An 18650 cell with its protection circuit, 18.4 mm in diameter, 68 mm long and 49 g, stands upright in front of a prosthetic knee's frame and must be held through every step. Take the centre of its lower end as datum. The frame's flat face is 11.2 mm behind, with M3 tapped holes 15 mm either side and 13 mm up. An electronics case begins 4 mm below. The cell's lead comes down behind it, about 6 mm to one side, and must reach that case, as must leads crossing from both sides. The cell is lowered in from above. We build 3,000 legs a year, with one cell each.

The cell is light, so a short holder is enough: side walls 25 mm high stand about 0.3 mm clear of its lower third, and glue alone keeps it from leaving by the front. The walls reach 4 mm past the cell's axis toward the front, which is left open to save depth and let the part leave the mould.

Three thin saddles at 8, 16 and 23 mm carry the cell on a 9.25 mm radius. Narrow ribs are easier to mould true than one long trough, and they leave room behind the cell. A notch through them guides its lead down. The floor thins with the draft from 1.8 mm to 1.5 mm at the front, and takes less than half the gap above the electronics case. Its rear part is cut away together with the foot of the back wall, which makes a passage for the leads from both sides.

Two 2 mm ears take the M3 screws at the frame's holes. Moulding makes saddles, notch and ears in one shot. PBT-GF30 stays stiff with side walls of 1.2 to 1.7 mm, which thin toward the front for draft.

The model, in CadQuery:

```python
"""Cell cradle. An open channel with three saddles and a floor for the cell; the cell's lead runs down through notches in the saddles."""

import math
import cadquery as cq

FRAME_FRONT = -27
CELL_X = -38.2
CELL_Z = -56
CELL_D = 18.4
CRADLE_SCREW = (15, -43)
CRADLE_WALL, CRADLE_TOP, CRADLE_LIP, CRADLE_EAR, SADDLES = 1.5, 25, -4, (19, 3.5, 2), (8, 16, 23)  # an ear's reach, half height and thickness
DRAFT = math.tan(math.radians(1))


def panel(width, height, radius=0):
    sketch = cq.Sketch().rect(width, height)
    return sketch.vertices().fillet(radius) if radius else sketch


def tapered(x, half_width, z0, z1, reach, radius=0, draft=DRAFT):
    """A panel across x, drawn in by the draft as it rises by reach."""
    width, height, shift = 2 * half_width, z1 - z0, abs(reach) * draft
    end = panel(width - 2 * shift, height - 2 * shift, radius and radius - shift)
    return (
        cq.Workplane("YZ", origin=(x, 0, (z0 + z1) / 2))
        .placeSketch(panel(width, height, radius), end.moved(cq.Location((0, 0, reach))))
        .loft(ruled=True)
    )


CRADLE_BACK = FRAME_FRONT - CELL_X


def cradle_passage():
    """The leads' way to the board case, which the mould's back plate forms."""
    return (
        cq.Workplane("XZ", origin=(0, 14, 0))
        .polyline([(3.5, -4), (CRADLE_BACK, -4.5), (CRADLE_BACK, 6), (3.5, 5.5)])
        .close()
        .extrude(28)
        .edges("|Y and <X")
        .edges(">Z")
        .fillet(1)
    )


reach, screw_z = CRADLE_LIP - CRADLE_BACK, CRADLE_SCREW[1] - CELL_Z
inner, outer = CELL_D / 2 + 0.1, CELL_D / 2 + 0.3 + CRADLE_WALL

room = tapered(CRADLE_BACK - CRADLE_WALL, inner, 0, 40, reach, 0.8, -DRAFT).faces(">X").edges().fillet(0.7)
for z in SADDLES:
    room = room.cut(tapered(CRADLE_BACK, outer, z - 0.7, z + 0.7, 3 - CRADLE_BACK))

cell = cq.Workplane("XY", origin=(0, 0, 2)).circle(CELL_D / 2 + 0.05).extrude(28)
notches = (
    cq.Workplane("XY", origin=(0, 0, 2))
    .polyline([(2, -8), (CRADLE_BACK - CRADLE_WALL, -7.8), (CRADLE_BACK - CRADLE_WALL, -4.2), (2, -4)])
    .close()
    .extrude(28)
)
room = room.union(cell).union(notches)

screw_holes = (
    cq.Workplane("YZ", origin=(CRADLE_BACK, 0, screw_z))
    .pushPoints([(-CRADLE_SCREW[0], 0), (CRADLE_SCREW[0], 0)])
    .circle(3.4 / 2)
    .extrude(-3)
)

cradle = (
    tapered(CRADLE_BACK, outer, -2, CRADLE_TOP, reach, 1)
    .union(tapered(CRADLE_BACK, CRADLE_EAR[0], screw_z - CRADLE_EAR[1], screw_z + CRADLE_EAR[1], -CRADLE_EAR[2], 3))
    .cut(room)
    .cut(cradle_passage())
    .cut(screw_holes)
)

result = cradle
```
